Our pallet wrapper finds the top of the load with a photocell that rides on the film carriage. Design its holder.

It stands on the carriage's flat steel roof. Two M5 threads are there, 30 mm in from the roof's right edge, 17 and 43 mm from its rear edge. The photocell is a threaded barrel, M18 x 1 and 58 mm long, with one lock nut 24 mm across. It looks out to the right, level, and its face should stand 20 to 35 mm beyond the roof's edge. Its axis belongs 50 to 80 mm above the roof, midway between the two screws. A neighbouring bracket leaves 84 mm of roof, counted from the rear edge, and the head of an M6 screw, 27 mm in from the right edge, leaves 72 mm. The load is only the cell's weight, the lift's jolts and a stray hand. 150 a year.

It is a folded angle of 3 mm S235, laser cut and zinc plated. The foot is 34 mm long and points inward, so the upright stands 8 mm inside the roof's edge and nothing but the photocell sticks out.

The M18 x 1 thread is cut in the upright itself, 64 mm above the roof. Three turns of thread hold the barrel, and the single nut locks it. The cell can still be screwed in or out to set how far its face stands out.

The angle is 44 mm wide. That leaves 13 mm of metal on each side of the thread and takes both screws, 26 mm apart, through 5.5 mm holes. The upright ends 22 mm above the barrel's axis, with its top corners rounded to 10 mm because hands come near it when the film is changed.

CAD program (OpenSCAD, mm):

```openscad
// Photocell bracket. The origin lies on the roof, 8 mm in from its right edge and 30 mm from its rear edge; x points inward, y to the rear and z up.
// PHOTOCELL_SCREWS are places on the whole machine, where the roof's right edge is at x = -122 and its rear edge at y = 295.

$fn = 96;

CLEAR_5 = 5.5;
MAST_T = 3;
CARRIAGE_X = 122;
PHOTOCELL_SCREWS = [[-92, 252], [-92, 278]];
PHOTOCELL_Z = 64;

PHOTOCELL_X = -CARRIAGE_X + 8;
PHOTOCELL_Y = (PHOTOCELL_SCREWS[0][1] + PHOTOCELL_SCREWS[1][1]) / 2;

depth = 34;
width = 44;
height = PHOTOCELL_Z + 22;
corner_r = 10;
eps = 0.01;

function arc(c, r, from, to, n = 24) =
    [for (i = [0:n]) let (w = from + (to - from) * i / n) c + r * [cos(w), sin(w)]];

// Folded sheet with its outer corner at the origin, and legs a along x and b along y.
module angle_section(a, b, t, r) {
    bend = [r + t, r + t];
    polygon(concat(
        [[a, 0], [a, t]],
        arc(bend, r, 270, 180),
        [[t, b], [0, b]],
        arc(bend, r + t, 180, 270)
    ));
}

// Front view, with the upper corners rounded.
module front_outline() {
    hull() {
        translate([-width / 2, -eps])
            square([width, eps]);
        for (side = [-1, 1])
            translate([side * (width / 2 - corner_r), height - corner_r])
                circle(r = corner_r);
    }
}

difference() {
    intersection() {
        rotate([90, 0, 0])
            linear_extrude(height = width + 2, center = true)
                angle_section(depth, height, MAST_T, MAST_T);
        translate([-eps, 0, 0])
            rotate([90, 0, 90])
                linear_extrude(height = depth + 2 * eps)
                    front_outline();
    }

    translate([-eps, 0, PHOTOCELL_Z])
        rotate([0, 90, 0])
            cylinder(d = 18, h = MAST_T + 2 * eps);

    for (p = PHOTOCELL_SCREWS)
        translate([p[0] - PHOTOCELL_X, p[1] - PHOTOCELL_Y, -eps])
            cylinder(d = CLEAR_5, h = MAST_T + 2 * eps);
}
```
